This is the right half of a toy robot's pelvis. It meets the left half on the robot's middle plane and carries the right leg. Sizes are from that plane and the hip axis.

- Waist collar, upright above the hip axis: 24 mm journal, heights 27.5 to 29.7; flange below it 32.6 mm across and 2 mm thick; flange above it 35 mm across, which rests on the pelvis and bears the torso; key 4 mm wide, 31 mm long across the robot. It must not turn.
- Hip journal: 13 mm, turning 16 degrees each way. The thigh starts 25.5 mm out. Its wall has two curved slots: one 5.75 mm wide for the link's post, which ends the swing, and one for the foot lead, 11.5 mm behind the hip.
- Leg link: eye 5.4 mm, 12 mm ahead of the hip, 39.3 to 42.3 mm out; up to 44 N across its axis. A 3 x 80 mm steel rod lies centred on that axis.
- Rocker stem: 5.6 mm, upright on the waist axis, 12.5 to 17.8 mm below the hip.
- Spring pin: 2.5 x 40 mm, crosswise, 17.2 mm behind and 4.5 below; springs hook on 11 mm out.
- Foot lead: its plug needs a 5.4 mm hole behind the hip.
- Buckle: 5 mm hexagonal peg, glued into the front on the middle plane, 16 mm above the hip, once the halves are closed.
- 60,000 a year.

Nearly everything here either runs sideways or is trapped on the middle plane. A half shell pulled sideways from its mould therefore forms all of it without slides. It is ABS with 2 mm walls.

The hip bore is 13.2 mm, in a side wall 25 mm out that clears the thigh by 0.5 mm. The lead's hole sits 11.5 mm behind it. Half-round seats take the collar and the rocker's stem, and a half slot takes the key. A rib above the floor gives the stem its second bearing.

The link needs a post reaching 42.6 mm out. With 44 N at 15.8 mm from the wall, an ABS post 5.6 mm thick would see about 40 MPa even if solid, around its yield, so it is cored to take the steel rod.

The spring pin's hole is 0.2 mm loose, so this half can close over a pin already standing in the other. Three screws enter from this side.

The part in build123d (millimetres):

```python
"""Right pelvis. x runs backward and y up, with the hip axis at x = 0, y = 186; z runs to the robot's left from the middle plane, so this half lies at negative z."""

import math
from functools import cache
from build123d import *

WALL = 2.0
LIP, LIP_HEIGHT, LIP_PLAY = 0.9, 1.2, 0.1
SKIN_DRAFT = math.tan(math.radians(2.5))
DRAFT = math.tan(math.radians(0.7))
RIB = 1.2  # at the tip
REACH = 70  # beyond every wall
PRESS = 0.06
BODY_SCREW = (2.6, 8, 4.9, 2.1)
SPIGOT = 1.0
SCREW_FLOOR = 1.6
PILOT_DEPTH, DEEP_MEET = 9.3, 10  # a boss is cored this many screw diameters; in deep shells the bosses meet past the seam, so that this reaches the wall
WAIST_Z = 216.8
HIP_Z = 186
LEG_X = 39
PELVIS = [(168, -15, 13, 21, 3, 3), (176, -25, 22, 25, 3, 3), (200, -28, 24, 25, 3, 3), (212, -27, 23, 25, 3, 3)]
BELT = [(204, -29.5, 26, 38.5, (12, 15), (11, 14)), (211, -30, 26.5, 39.5, (12, 15), (11, 14)), (WAIST_Z - 1.2, -27.5, 24.5, 33, (10, 13), (9, 12))]
SHIELD = [(182.5, -28.5, -18, 11, 2.5, 2.5), (188, -30.5, -18, 16, 2.5, 2.5), (205, -32, -18, 17, 2.5, 2.5), (208, -33, -18, 23, 3, 3),
          (WAIST_Z - 0.6, -31.5, -18, 17, 3, 3)]
WAIST_JOURNAL = 12
WAIST_SEAT, WAIST_THRUST, WAIST_FLANGE, WAIST_PLAY = (215.7, 216.9), 17.5, 16.3, 0.1  # the lands of pelvis and torso; radii of the collar's flanges
WAIST_KEY = (15.5, 4)
PELVIS_SIDE = 25
HIP_JOURNAL = 6.5
HIP_WIRES = 11.5
LINK_ROD, PLUG_WAY = (3, 80), (5.4, 3.6)  # a two-pin plug passes a hole or a slot of these sizes
PELVIS_SCREWS = [(-20, 197), (18.2, 197), (-13, 176)]
BUCKLE_FACE, BUCKLE_Z = -34.4, 202
LINK_OFFSET = 12
LINK_Z = (0.3, 3.3)
LEG_PLAY = 0.1  # round the hip's and the knee's journals
ROCKER_LEVER = 9.5
ROCKER_STEM = 2.8
SPRING_ARM = 11
SPRING_POST = (17.2, 181.5)
SPRING_PIN = (2.5, 40)


def leaning(rows, k, lean):
    """The first and the last row lean inward, which gives a body's ends their draft."""
    return lean * (1 - 2 * k / (len(rows) - 1))


def bevelled(rows, lean=SKIN_DRAFT):
    """The net of a skin whose section is a box with two chamfers."""
    pair = lambda v: v if isinstance(v, tuple) else (v, v)
    net = []
    for k, (y, x0, x1, depth, first, second) in enumerate(rows):
        (y0, y1), (d0, d1), (a0, b0), (a1, b1) = pair(y), pair(depth), pair(first), pair(second)
        corners = [(x0, 0), (x0 + SKIN_DRAFT * (d0 - b0), d0 - b0), (x0 + a0, d0), (x1 - a1, d1), (x1 - SKIN_DRAFT * (d1 - b1), d1 - b1), (x1, 0)]
        net.append([(x, y0 + (y1 - y0) * (x - x0) / (x1 - x0) + leaning(rows, k, lean) * z, z) for x, z in corners])
    return net


def blended(lengths, blend):
    """A chain of straights with its corners blended over that distance: for each span, its poles as (point, share of the way to the next)."""
    shares = [min(blend / length, 0.5) if length > 2.6 * blend else 0.5 for length in lengths]
    spans, last = [], len(lengths) - 1
    for k, share in enumerate(shares):
        start, end = share * (k > 0), 1 - share * (k < last)
        if end > start:
            spans.append([(k, start), (k, end)])
        if k < last:
            spans.append([(k, end), (k, 1), (k + 1, shares[k + 1])])
    return spans


def inset_net(net, depth):
    """The net of corner points moved inward by depth; the rim stays on the parting plane and the ends stay flat."""
    rows, columns = len(net), len(net[0])
    facing = lambda i, j: (net[i + 1][j + 1] - net[i][j]).cross(net[i + 1][j] - net[i][j + 1]).normalized()
    ends = {i: (net[i][-1] - net[i][0]).cross(net[i][columns // 2] - net[i][0]).normalized() * way for i, way in ((0, 1), (rows - 1, -1))}
    moved = []
    for i, row in enumerate(net):
        moved.append([])
        for j, point in enumerate(row):
            faces = [(facing(a, b), -depth) for a in (i - 1, i) for b in (j - 1, j) if 0 <= a < rows - 1 and 0 <= b < columns - 1]
            fixed = [(ends.get(i), -depth)] * (i in ends) + [(Vector(0, 0, 1), 0)] * (j in (0, columns - 1))
            shift = Vector()
            for _ in range(12):
                shift += sum((n * (d - shift.dot(n)) for n, d in faces), Vector()) / len(faces)
                for n, d in fixed * 4:
                    shift += n * (d - shift.dot(n))
            moved[-1].append(point + shift)
    return moved


def sculpt(net, inset=0, blend=(3, 3), side=1):
    """Half a body, standing on the parting plane z = 0: a loft along y through rows of corner points, blended across and along."""
    net = [[Vector(p) for p in row] for row in net]
    across = blended([sum((r[j + 1] - r[j]).length for r in net) / len(net) for j in range(len(net[0]) - 1)], blend[0])
    along = blended([((a[0] - b[0]).length + (a[-1] - b[-1]).length) / 2 for a, b in zip(net, net[1:])], blend[1])
    net = [[Vector(p.X, p.Y, side * p.Z) for p in row] for row in (inset_net(net, inset) if inset else net)]
    between = lambda row, j, v: row[j] * (1 - v) + row[j + 1] * v
    pole = lambda i, u, j, v: between(net[i], j, v) * (1 - u) + between(net[i + 1], j, v) * u
    faces = [Face.make_bezier_surface([[pole(*a, *b) for b in span] for a in step]) for step in along for span in across]
    ends = [[Edge.make_bezier(*[pole(*a, *b) for b in span]) for span in across] for a in (along[0][0], along[-1][-1])]
    rims = [Edge.make_bezier(*[pole(*a, *b) for a in step]) for b in (across[0][0], across[-1][-1]) for step in along]
    chords = [Edge.make_line(row[0], row[-1]) for row in (net[0], net[-1])]
    faces += [Face(Wire([*edges, chord])) for edges, chord in zip(ends, chords)] + [Face(Wire(rims + chords))]
    return Solid(Shell(faces))


def polar(radius, angle, centre=(0, 0)):
    return centre[0] + radius * math.cos(math.radians(angle)), centre[1] + radius * math.sin(math.radians(angle))


def rectangle(width, height, centre=(0, 0)):
    return [(centre[0] + x * width / 2, centre[1] + y * height / 2) for x, y in ((-1, -1), (1, -1), (1, 1), (-1, 1))]


def hexagon(across_flats, centre=(0, 0), turn=0):
    return [polar(across_flats / math.sqrt(3), turn + 60 * k, centre) for k in range(6)]


def outline(points, radius=0, grow=0, z=0):
    """A counter-clockwise polygon, grown all round, with rounded corners."""
    corners, spans = [Vector(x, y, z) for x, y in points], []
    for before, at, after in zip(corners[-1:] + corners, corners, corners[1:] + corners[:1]):
        a, b = (at - before).normalized(), (after - at).normalized()
        turn, out = math.atan2(a.cross(b).Z, a.dot(b)), (a + b).cross(Vector(0, 0, 1)).normalized()
        tip = at + out * (grow / math.cos(turn / 2))
        fits = min(radius, 0.45 * min((at - before).length, (after - at).length) / abs(math.tan(turn / 2)))
        r = max(fits + grow * math.copysign(1, turn), 0.25) if radius else 0
        run = r * abs(math.tan(turn / 2))
        spans.append((tip - a * run, tip - out * math.copysign(r / math.cos(turn / 2) - r, turn), tip + b * run))
    edges = []
    for span, following in zip(spans, spans[1:] + spans[:1]):
        edges += [Edge.make_three_point_arc(*span)] if radius else []
        edges.append(Edge.make_line(span[2], following[0]))
    return Wire(edges)


def stack(points, levels, radius=0):
    """A loft of one outline through levels (z, grown by)."""
    return Solid.make_loft([outline(points, radius, grow, z) for z, grow in levels], ruled=True)


def prism(points, z0, z1, radius=0, grow=0, draft=0):
    """An outline from z0 to z1; it widens by the draft on the way."""
    if not draft:
        return Solid.extrude(Face(outline(points, radius, grow, z0)), (0, 0, z1 - z0))
    return stack(points, [(z0, grow), (z1, grow + draft * abs(z1 - z0))], radius)


def hipped(centre, levels, turn=0):
    """A loft of rectangles (z, width, height)."""
    return Location((*centre, 0), turn) * Solid.make_loft([outline(rectangle(w, h), z=z) for z, w, h in levels], ruled=True)


def post(at, radius, z0, z1, draft=DRAFT):
    """A round post from z0 to z1; it widens by the draft on the way."""
    base, height = Plane((*at, z0), x_dir=(1, 0, 0), z_dir=(0, 0, z1 - z0)), abs(z1 - z0)
    return Solid.make_cone(radius, radius + draft * height, height, base) if draft else Solid.make_cylinder(radius, height, base)


def rib(start, end, tip, side, thickness=RIB):
    """A rib from its tip out to the wall on that side."""
    way = Vector(*end) - Vector(*start)
    middle = (Vector(*start) + way / 2)
    more = 2 * DRAFT * (REACH - side * tip)
    return hipped((middle.X, middle.Y), [(tip, way.length, thickness), (side * REACH, way.length + more, thickness + more)], math.degrees(math.atan2(way.Y, way.X)))


def turned(profile, plane=Plane.XY, side=0):
    """A profile (radius, along) revolved about the plane's normal; with side, only the half on that side of z = 0."""
    start = Plane(plane.origin, x_dir=plane.z_dir.cross(Vector(0, 0, 1)) * -side, z_dir=plane.z_dir) if side else plane
    face = Face(Wire.make_polygon([start.from_local_coords((r, 0, z)) for r, z in profile]))
    return Solid.revolve(face, 180 if side else 360, Axis(start.origin, start.z_dir))


def along_x(shape):
    """A shape drawn along z, laid along x; its x becomes y."""
    return Plane.YZ.location * shape


def along_y(shape):
    """A shape drawn along z, stood along y; its x stays."""
    return Rot(-90, 0, 0) * shape


def threaded_boss(at, screw, tip, root, draft=DRAFT):
    """The boss that a tapping screw cuts its thread into."""
    return post(at, screw[0], tip, root, draft) - post(at, 0.42 * screw[0], tip, tip + math.copysign(min(abs(root - tip), PILOT_DEPTH * screw[0]), root - tip), -DRAFT)


def well_boss(at, screw, tip, side):
    return post(at, screw[2] / 2 + 1.45, tip, side * REACH)


def well(at, screw, tip, side, spigot=SPIGOT, under_head=SCREW_FLOOR):
    """What is cored out of a well boss: the seat for the mating boss, the clearance hole and the well for the head."""
    seat, floor, head, length = screw[0] + 0.1, spigot + under_head, screw[2] / 2 + 0.25, REACH - side * tip
    mouth = [(0, -0.5), (seat + 0.1, -0.5), (seat, spigot), (screw[0] / 2 + 0.15, spigot)] if spigot else [(0, -0.5), (screw[0] / 2 + 0.15, -0.5)]
    return turned([*mouth, (screw[0] / 2 + 0.15, floor), (head, floor), (head + DRAFT * length, length), (0, length)],
                  Plane((*at, tip), x_dir=(1, 0, 0), z_dir=(0, 0, side)))


def rim(bodies):
    """The outline of a skin on the parting plane."""
    faces = [f for body in bodies for f in body.faces().filter_by(Plane.XY) if abs(f.center().Z) < 1e-4]
    faces = [f if f.normal_at().Z > 0 else -f for f in faces]
    return faces[0].fuse(*faces[1:]) if len(faces) > 1 else faces[0]


def ties(at, radius, room, side, tip=0):
    """Webs that join a boss fully to the walls close beside it."""
    ways = {}
    for gap, nearest, _ in sorted((edge.distance_to_with_closest_points(Vector(*at)) for edge in room.edges()), key=lambda found: found[0]):
        angle = math.degrees(math.atan2(nearest.Y - at[1], nearest.X - at[0]))
        if 0.7 * radius < gap < radius + 1.3 and all(abs((angle - other + 180) % 360 - 180) > 55 for other in ways):
            ways[angle] = gap
    if len(ways) == 2:  # in a corner
        corner = sum((Vector(*polar(gap, angle)) for angle, gap in ways.items()), Vector())
        ways[math.degrees(math.atan2(corner.Y, corner.X))] = corner.length
    return [rib(polar(0.65 * radius, angle, at), polar(gap + 1, angle, at), tip, side, 1.4 * radius) for angle, gap in ways.items()]


def half_shell(skin, side, screws=(), screw=BODY_SCREW, inside=(), raised=(), dents=(), wall=WALL, lip=LIP, deep=()):
    """The half of a hollow skin on that side. Screws (x, y) go in from side -1, or from the side given third; side 1 has the locating lip.
    inside: ribs and bosses, which run out into the wall; raised: what stands on the outside; dents: what is sunk into it;
    deep: the screws whose bosses meet past the seam, on side 1."""
    heads = [at[:2] for at in screws if side == (*at, -1)[2]]
    threads = [at[:2] for at in screws if at[:2] not in heads]
    ring = lambda a, b: rim(skin(-1, a)).cut(rim(skin(-1, b)))
    pulled = lambda faces, height: [Solid.extrude(f, (0, 0, -height)) for f in faces.faces() if f.area > 3]
    meet = lambda at: DEEP_MEET if at in deep else 0
    webs = [web for points, radius in ((heads, screw[2] / 2 + 1.45), (threads, screw[0])) for at in points
            for web in ties(at, radius, rim(skin(side, wall)), side, meet(at) if side > 0 else 0)]
    with BuildPart() as room:
        add(skin(side, wall))
        if screws or inside:
            add([*(well_boss(at, screw, meet(at), side) for at in heads), *(threaded_boss(at, screw, meet(at) - side * SPIGOT, side * REACH) for at in threads),
                 *webs, *inside], mode=Mode.SUBTRACT)
    with BuildPart() as shell:
        add([*skin(side, 0), *raised])
        add([room.part, *(pulled(ring(lip, wall + 0.15), LIP_HEIGHT + 0.2) if lip and side < 0 else ())], mode=Mode.SUBTRACT)
        if deep and side < 0:
            add([post(at, screw[2] / 2 + 1.45, DEEP_MEET, 0) for at in deep])
        add([*dents, *(well(at, screw, meet(at), side) for at in heads)], mode=Mode.SUBTRACT)
        standing = [threaded_boss(at, screw, -side * SPIGOT, 0) for at in threads if at not in deep]
        if lip and side > 0:
            standing += pulled(Compound(ring(LIP + LIP_PLAY, 2 * LIP + LIP_PLAY).intersect(rim([shell.part]))), LIP_HEIGHT)
        if standing:
            add(standing)
    return shell.part


UPRIGHT = Plane((0, 0, 0), x_dir=(1, 0, 0), z_dir=(0, 1, 0))  # its normal is the waist's axis


def behind_land(way, side, depth):
    """All that lies more than that depth behind a land of the waist, which has the least draft that the mould allows."""
    return hipped((0, WAIST_SEAT[way > 0] + way * (depth + 5)), [(side * z, REACH, 10 - 2 * DRAFT * z) for z in (-2, WAIST_THRUST + 1)])


def waist_land(way, side, inset=0):
    """Half the ring that bears on the collar's thrust flange: under the torso (way 1) or on the pelvis."""
    face, radius = WAIST_SEAT[way > 0], WAIST_THRUST - inset
    ring = turned([(0, face - way), (radius, face - way), (radius, face + way * 1.4), (0, face + way * 1.4)], UPRIGHT, side)
    return (ring & behind_land(way, side, inset)).solid()


def waist_bore(way, side):
    """The bore through that land, and the seat behind it for the collar's outer flange."""
    face = WAIST_SEAT[way > 0]
    return [along_y(post((0, 0), WAIST_JOURNAL + WAIST_PLAY, face - way, face + way * (WALL + 1), 0)),
            (along_y(post((0, 0), WAIST_FLANGE + 0.2, face, face + way * (WALL + 1.2), 0)) & behind_land(way, side, WALL)).solid()]


HIP = (0, HIP_Z)
LINK_TOP = (-LINK_OFFSET, HIP_Z)


@cache
def pelvis_skin(side, inset):
    return [sculpt(bevelled(rows), inset, (1.2, 1.2), side) for rows in (PELVIS, BELT, SHIELD)]


def pelvis_half(side):
    """The waist collar and the rocker are trapped in the seam; the buckle's peg is glued in from outside; the post outside, with the steel rod in it, carries the leg's link.
    The springs' pin is pressed into the left half, so that both are hooked on before the right one closes over its end."""
    floor, shelf = PELVIS[0][0], HIP_Z - ROCKER_LEVER - 3.1 - RIB / 2
    tip, radius = LEG_X + LINK_Z[1] + 0.3, BODY_SCREW[0]
    link_post = turned([(0, PELVIS_SIDE - 1), (radius + DRAFT * (tip - PELVIS_SIDE), PELVIS_SIDE - 1), (radius, tip - 0.6), (radius - 0.6, tip), (0, tip)],
                       Plane((*LINK_TOP, 0), x_dir=(1, 0, 0), z_dir=(0, 0, side)))
    dents = [*waist_bore(-1, side), prism(rectangle(WAIST_KEY[1] + 0.1, 4.4, (0, WAIST_SEAT[0] - 1)), -side * 2, side * (WAIST_KEY[0] + 0.2), draft=-0.002),
             post(SPRING_POST, (SPRING_PIN[0] + (-PRESS / 2 if side > 0 else 0.2)) / 2, side * (SPRING_PIN[1] / 2 + 0.2 * (side < 0)), side * SPRING_ARM, 0),
             along_y(post((0, 0), ROCKER_STEM + 0.15, floor - 1, shelf + 1.5, 0)), along_x(prism(hexagon(5.1, (BUCKLE_Z, 0)), BUCKLE_FACE, BUCKLE_FACE + 6)),
             post(HIP, HIP_JOURNAL + LEG_PLAY, side * (PELVIS_SIDE - 3), side * (PELVIS_SIDE + 1), 0),
             post((HIP_WIRES, HIP_Z), PLUG_WAY[0] / 2, side * (PELVIS_SIDE - 3), side * (PELVIS_SIDE + 1), 0),
             post(LINK_TOP, LINK_ROD[0] / 2 + 0.03, side * (LINK_ROD[1] / 2 + 0.2), side * (PELVIS_SIDE - 3), 0.01)]
    inside = [rib((-5, shelf), (5, shelf), 0, side), post(SPRING_POST, SPRING_PIN[0] + 0.1, side * (SPRING_ARM + 2.6), side * REACH),
              rib((SPRING_POST[0] + 1.6, SPRING_POST[1]), (PELVIS[2][2], SPRING_POST[1]), side * (SPRING_ARM + 2.6), side, 3.6)]
    return half_shell(pelvis_skin, side, PELVIS_SCREWS, inside=inside, raised=[link_post, waist_land(-1, side)], dents=dents)


@cache
def make_right_pelvis():
    return pelvis_half(-1)


result = make_right_pelvis()
```
